Two people carry our 59 kg battery module by a recess in each side. Please design the right one. If the other person slips, it holds everything, 59 x 9.81 = 580 N; design for 1,200 N upward under the recess's top edge.

Millimetres: x from the module's middle, y back from its front, z from the ground. The case wall, 4 thick, has its outer faces at x 335 and z 326, joined by R30 and leaning 0.5° inward toward the front. Its opening spans y 16 to 177, z 260.5 to 305.5. Ahead of y 12 the wall's inside is bevelled, to x 317.5 and z 308.5 at y 4, with the bevel's edges rounded R3. Inside, two M4 threads face rearward at y 20, at x 276.7, z 287.8 and x 283.3, z 300.2. Stay beyond x 265, above z 246, ahead of y 182 and, inward of x 310, below z 313.5.

Rain, -15 to 50 °C; the case must stay IP66. We build 30,000 a year.

The opening would let water into the case, so the grip is a closed cup behind it. I die cast it in A380 with 3 mm walls and powder coat it.

The hollow goes 40 mm in from the case's side. Between 11 and 21 in, its roof rises by almost 5, so the fingers hook behind an edge. The floor falls outward at 42°, and rain runs out.

A flange follows the inside of the wall and of the rounded top corner, with 0.1 left for sealant. A lift presses it up against that corner, so the two screws don't carry the load alone. A groove 1 deep round the opening keeps the bead of sealant unbroken.

An ear about 4 thick takes the M4 screws in holes of 4.5. It leans at 28°, as does the die's opening direction: a die that opened straight sideways could not draw from behind the raised roof.

The part in CadQuery (millimetres):

```python
"""Right handle."""

from math import cos, radians, sin, tan
import cadquery as cq


def slope(degrees):
    return tan(radians(degrees))


CLEARANCE = {3: 3.4, 4: 4.5, 5: 5.5, 6: 6.6, 8: 9}
ROOT_R = 0.8
WALL_R = 1.5
EAR_DRAFT = 1.2
SHARP = sin(radians(20))
WIDTH = 670
HEIGHT = 322
CORNER = 30
BOTTOM = 4
TOP, MIDDLE = BOTTOM + HEIGHT, BOTTOM + HEIGHT / 2
SEAM = 182
SHELL_DRAFT, CAST_RIM = 0.5, SEAM + 0.35
BEVEL_DEPTH = 8
FACE_INSET = 16.5
FACE_CORNER = 15
SHELL_WALL = 4
FACE_WALL = 4
HANDLE_Z = (260.5, 305.5)
HANDLE_FLOOR_ANGLE = 42
HANDLE_Y = (16, 177)  # the hollow ends 5 ahead of the case wall's rear edge, which is sealed by a gasket
HANDLE_DEPTH, HANDLE_WALL, HANDLE_LAP, BOND_LINE = 40, 3, (12, 19), 0.1  # the flange laps below the hollow, and inward above it
HOOK_DEPTH, HOOK_H, BEAD_LAND, BEAD_W, BEAD_DEPTH = (11, 21), 5, 1, 2.5, 1  # the roof rises behind the grip; a groove holds the sealant
HANDLE_EAR, HANDLE_EAR_Y, HANDLE_EAR_T, HANDLE_EAR_R, HANDLE_EAR_L, HANDLE_SCREW_PITCH = (280, 294), 20, 4, 6, 68, 14
HANDLE_SLANT = 28  # the cup's die opens at this angle, to draw from behind the grip
HANDLE_SCREWS = [(HANDLE_EAR[0] + off * sin(radians(HANDLE_SLANT)), HANDLE_EAR[1] + off * cos(radians(HANDLE_SLANT))) for off in (-HANDLE_SCREW_PITCH / 2, HANDLE_SCREW_PITCH / 2)]
GROOVE_DRAFT = 3
DRAFT = 1.5


def oblong(w, h, r):
    return cq.Sketch().rect(w, h).vertices().fillet(r)


def corners(part):
    """The sharp inside corners of a piece."""
    solid = part.solids().val()
    found = []
    for edge in part.edges().vals():
        faces = edge.ancestors(solid, "Face").Faces()
        middle = edge.positionAt(0.5)
        a, b = (face.normalAt(middle).normalized() for face in (faces[0], faces[-1]))
        # beside an inside corner there is metal, beside an outside one there is none
        if a.cross(b).Length > SHARP and solid.isInside(middle + (a - b) * 0.05):
            found.append(edge)
    return found


def walls(off, end):
    """The outline of the shell's four walls at the depth end; it is set in from the outside by off at the seam, and by more toward the front."""
    off -= (end - SEAM) * slope(SHELL_DRAFT)
    outline = oblong(WIDTH - 2 * off, HEIGHT - 2 * off, CORNER - off)
    return cq.Workplane("XZ", origin=(0, end, MIDDLE)).placeSketch(outline)


def tub(inset, face_y, r):
    """The shell's bevelled form, set in from the outside; r rounds both edges of the bevel."""
    bevel_y = face_y + BEVEL_DEPTH
    lean = inset + (SEAM - bevel_y) * slope(SHELL_DRAFT)
    off = FACE_INSET + inset / 4
    bevel = (
        cq.Workplane("XZ", origin=(0, bevel_y, MIDDLE))
        .placeSketch(
            oblong(WIDTH - 2 * lean, HEIGHT - 2 * lean, CORNER - lean),
            oblong(WIDTH - 2 * off, HEIGHT - 2 * off, FACE_CORNER).moved(cq.Location((0, 0, BEVEL_DEPTH))),
        )
        .loft(ruled=True)
    )
    return (
        bevel.union(walls(inset, CAST_RIM).extrude(CAST_RIM - bevel_y, taper=SHELL_DRAFT))
        .edges()
        .filter(lambda e: abs(e.startPoint().y - e.endPoint().y) < 0.01 and e.Center().y < SEAM / 2)
        .fillet(r)
    )


def shell_wall(inset):
    """The room within the shell's four walls, set in from them."""
    return walls(SHELL_WALL + inset, SEAM).extrude(SEAM, taper=SHELL_DRAFT)


def handle_pocket(wall=0):
    """The right handle's hollow, whose roof rises behind the grip for the fingers to hook into, or the cup round it."""
    back = (HANDLE_DEPTH + wall, HOOK_H)
    sections = []
    for depth, rise in ((-1, HOOK_H), back) if wall else ((-1, 0), *zip(HOOK_DEPTH, (0, HOOK_H)), back):
        lean = depth * slope(DRAFT) - wall
        floor = HANDLE_Z[0] + depth * slope(HANDLE_FLOOR_ANGLE) - wall / cos(radians(HANDLE_FLOOR_ANGLE))
        roof = HANDLE_Z[1] + rise - lean
        outline = oblong(HANDLE_Y[1] - HANDLE_Y[0] - 2 * lean, roof - floor, WALL_R + wall)
        sections.append(outline.moved(cq.Location((0, (floor + roof) / 2, -depth))))
    return (
        cq.Workplane("YZ", origin=(WIDTH / 2, sum(HANDLE_Y) / 2, 0))
        .placeSketch(*sections)
        .loft(ruled=True)
        .faces("<X")
        .edges()
        .fillet(ROOT_R + wall / 2)
    )


def bead_groove():
    """It runs round the window, and keeps an unbroken bead of elastic sealant between the two cast faces. All its flanks have draft along the die's slant."""
    wall, middle = WIDTH / 2 - SHELL_WALL, sum(HANDLE_Y) / 2
    long = HANDLE_Y[1] - HANDLE_Y[0] + 2 * BEAD_LAND
    sill = HANDLE_Z[0] + SHELL_WALL * slope(HANDLE_FLOOR_ANGLE) - BEAD_LAND
    high = HANDLE_Z[1] + HOOK_H
    spread = HANDLE_DEPTH * slope(GROOVE_DRAFT)
    slant = radians(HANDLE_SLANT + DRAFT)

    def flank(z, reach):
        """All that lies above the slanted flank, or below it if the reach is negative."""
        plane = cq.Plane((wall, middle, z), (0, 1, 0), (sin(slant), 0, cos(slant)))
        return cq.Workplane(plane).rect(WIDTH, WIDTH).extrude(reach)

    outer = (
        cq.Workplane(cq.Plane((wall, middle, high / 2), (0, 1, 0), (-1, 0, 0)))
        .rect(long + 2 * BEAD_W, high)
        .extrude(HANDLE_DEPTH, taper=GROOVE_DRAFT)
        .intersect(flank(sill - BEAD_W, WIDTH))
    )
    inner = (
        cq.Workplane("YZ", origin=(wall - HANDLE_DEPTH, middle, (sill + TOP) / 2))
        .rect(long + 2 * spread, TOP - sill + 2 * spread)
        .extrude(HANDLE_DEPTH, taper=GROOVE_DRAFT)
        .intersect(flank(HANDLE_Z[1], -WIDTH))
    )
    return outer.cut(inner).cut(shell_wall(BOND_LINE + BEAD_DEPTH))


def handle_ear():
    """A cast lug that is thinnest at its rounded end."""
    slant = radians(HANDLE_SLANT)
    ear_plane = cq.Plane(
        (HANDLE_EAR[0], HANDLE_EAR_Y + HANDLE_EAR_T / 2, HANDLE_EAR[1]), (0, 1, 0), (-cos(slant), 0, sin(slant))
    )
    t = HANDLE_EAR_T - 2 * (HANDLE_EAR_R + 3) * slope(EAR_DRAFT)
    return (
        cq.Workplane(ear_plane)
        .workplane(offset=HANDLE_EAR_R - HANDLE_EAR_L)
        .rect(t + 2 * HANDLE_EAR_L * slope(EAR_DRAFT), HANDLE_SCREW_PITCH + 2 * HANDLE_EAR_R)
        .extrude(HANDLE_EAR_L, taper=EAR_DRAFT)
        .faces("<X")
        .edges("|Y")
        .fillet(HANDLE_EAR_R - 1)
    )


def handle_casting():
    """A cup behind the shell's window; its flange is bonded to the wall and its ear screwed to the face."""
    middle, long = sum(HANDLE_Y) / 2, HANDLE_Y[1] - HANDLE_Y[0] + 2 * (HANDLE_WALL + WALL_R)
    low, high = HANDLE_Z[0] - HANDLE_LAP[0], TOP
    cup = (
        cq.Workplane("XY", origin=(WIDTH / 2 - HANDLE_LAP[1], middle - long / 2, low))
        .box(HANDLE_LAP[1], long, high - low, centered=False)
        .cut(shell_wall(HANDLE_WALL))
        .union(handle_pocket(HANDLE_WALL))
        .union(handle_ear())
        .intersect(tub(SHELL_WALL + BOND_LINE, FACE_WALL + BOND_LINE, 2 * WALL_R))
    )
    cup = cup.newObject(corners(cup)).fillet(ROOT_R)
    return cup.cut(handle_pocket()).cut(bead_groove())


bores = (
    cq.Workplane("XZ", origin=(0, HANDLE_EAR_Y, 0))
    .pushPoints(HANDLE_SCREWS)
    .circle(CLEARANCE[4] / 2)
    .extrude(-HANDLE_EAR_T)
)

result = handle_casting().cut(bores)
```
